An infrared obstacle sensor weighing 1.5 g stands on the flat printed nose of a small indoor robot, and this part fixes it there without any holes in the sensor. The sensor's base is 8.4 mm deep and 11.6 mm wide, and a space of 0.5 mm is kept between it and the nose. A wall hit slows the robot at about 480 m/s², and the part should not show or catch dust around the sensor; one goes on each of 300 robots a year.

In a wall hit the sensor pulls with 0.0015 kg x 480 m/s² = 0.7 N. Double-sided foam tape carries that easily and evens out the ribs of a printed surface, so no clip or screw is needed.

The pad is 7 x 10 mm and 0.5 mm thick. It stays 0.7 to 0.8 mm inside the sensor's edges, so no adhesive is exposed even if it is placed slightly off. Its 69 mm² then see only 0.01 MPa. The corners have a 1 mm radius, because a sharp corner of tape is the first place to lift.

It is cut to outline from flat tape. At 300 a year this needs no die.

The model, in build123d:

```python
"""Sensor pad."""

from build123d import *

OBSTACLE_SIZE = (8.4, 11.6, 8.8)
TAPE_T = 0.5


def slab(length, width, height, corner=0):
    """A plain block that stands on z = 0."""
    with BuildPart() as part:
        with BuildSketch():
            RectangleRounded(length, width, corner) if corner else Rectangle(length, width)
        extrude(amount=height)
    return part.part


SENSOR_PAD_SIZE = (OBSTACLE_SIZE[0] - 1.4, OBSTACLE_SIZE[1] - 1.6)
PAD_CORNER = 1

result = slab(*SENSOR_PAD_SIZE, TAPE_T, PAD_CORNER)
```
